Each blade of an air scissors is driven at its tail by a pair of links, one on either side, on a 2.97 mm pin. The bush carries that pin in the blade. With the blade's inner face as zero, the blade is 3 mm thick and has a 5 mm hole; the links' near faces lie at 4.9 mm on the blade's side and 4.05 mm on the other. The links must not push the blade sideways off its seat. Normal load is up to 177 N, rising to 354 N in a jam, while the joint rocks at every cut, greased but open to dust. Two go in each tool: 4,000 a year.

The blade is too thin to be a good bearing: 354 N on 3 mm of pin length would be 40 MPa, mostly to one side of the links' middle. The bush spreads the load over 7.65 mm, its length of 8.25 mm less a 0.3 mm chamfer at each end of the bore, which brings it down to 354 / (2.97 × 7.65) = 16 MPa and keeps both links pulling square.

It is turned from O1, hardened to 56 HRC, and its spigot and 3 mm bore are ground in one holding so they share an axis.

The 5.02 mm spigot is pressed through the blade. A 7 mm collar stops against the inner face, so the press depth needs no gauge. The collar is 3.7 mm long and the spigot 4.55 mm. Each end therefore stops 0.35 mm short of its link, and the links can wander sideways without lifting the blade from its seat. Both outer ends are chamfered.

CAD program (CadQuery, mm):

```python
"""Tail bush. Its spigot is pressed through the tail; the whole floats between the links, so that they leave the blade on its seat."""

import cadquery as cq

PRESS_SMALL = 0.02
LEAD = 0.3  # lead-in chamfers and broken edges
YOKE_W = 8
LINK_T = 0.8
LINK_PLAY = 0.05  # beside each link
TAIL_BUSH_D, TAIL_BUSH_SPIGOT, TAIL_BUSH_FLOAT = 7, 5, 0.35  # spigot and float at each end
PIN_D = 3
INNER_LINK_Y = YOKE_W / 2 + LINK_PLAY  # each link's inner face
OUTER_LINK_Y = INNER_LINK_Y + LINK_T + LINK_PLAY
TAIL_BUSH_COLLAR_L, TAIL_BUSH_SPIGOT_L = INNER_LINK_Y - TAIL_BUSH_FLOAT, OUTER_LINK_Y - TAIL_BUSH_FLOAT

collar = cq.Workplane("XY").circle(TAIL_BUSH_D / 2).circle(PIN_D / 2).extrude(-TAIL_BUSH_COLLAR_L)
spigot = cq.Workplane("XY").circle((TAIL_BUSH_SPIGOT + PRESS_SMALL) / 2).circle(PIN_D / 2).extrude(TAIL_BUSH_SPIGOT_L)
bush = collar.union(spigot).faces("<Z or >Z").edges().chamfer(LEAD)

result = bush
```
